At the top of a four-metre tray store, a horizontal ring joins the two lifting towers. This part closes the ring at the front.

- It joins two side tubes that run straight back from its ends. They are 100 mm wide and 120 mm high with 5 mm walls, and their outer faces are 2,330 mm apart. All tops are level.
- Stored trays rise through the ring. Their front edge comes to 335 mm behind the part's front face.
- The loaded towers lean toward each other and press on it lengthwise with up to 300 N.
- It has no support between its ends and may sag 1 mm at most.
- Open tube ends aren't allowed, as dust would collect in them.
- Six a year, from a fabrication shop.

A beam that only spans a gap and takes 300 N lengthwise needs little steel. What matters is how it meets the side tubes. I use S235 tube of their own outline, 100 x 120 x 5 mm, and saw both ends at 45 degrees. The mitres close both ends of this tube and the front ends of the side tubes, so no end plates are needed there.

The part is 2,330 mm long over its front face and 2,130 mm over its rear face. With its 100 mm width it stays 235 mm clear of the trays.

The section has about 2,040 mm² of steel, so 300 N is well under 1 MPa. Its own weight of about 0.16 N/mm bends it by some 0.05 mm over the span, against the 1 mm allowed.

Welding closes the tube, and the hot air inside must escape. One 6 mm hole in the middle of the top wall vents it.

The model, in build123d:

```python
"""Cap front."""

from build123d import *

SIDES = ENDS = (-1, 1)  # left and right
TUBE, WALL = 100, 5  # EN 10219 hollow sections, corner radius twice the wall
COLUMN_W = 300
COLUMN_X = 915
OUTER_X = COLUMN_X + COLUMN_W / 2
FRAME_W = 2 * (OUTER_X + TUBE)
CAP_H = 120
VENT = 6


def hollow_section(plane, width, height, wall):
    with BuildSketch(plane) as section:
        RectangleRounded(width, height, 2 * wall)
        RectangleRounded(width - 2 * wall, height - 2 * wall, wall, mode=Mode.SUBTRACT)
    return section.sketch


def mitred_tube(length, height=TUBE, both=True):
    """Frame tube along x, its outside toward -y; both ends are mitred, or only the -x end if both is False."""
    with BuildPart() as tube:
        extrude(hollow_section(Plane.YZ, TUBE, height, WALL), amount=length / 2, both=True)
        for end in ENDS if both else ENDS[:1]:
            split(bisect_by=Plane((end * (length - TUBE) / 2, 0, 0), z_dir=(end, 1, 0)), keep=Keep.BOTTOM)
    return tube.part


with BuildPart() as beam:
    add(mitred_tube(FRAME_W, CAP_H))
    with Locations((0, 0, CAP_H / 2)):
        Hole(VENT / 2, WALL)  # vent for welding

result = beam.part
```
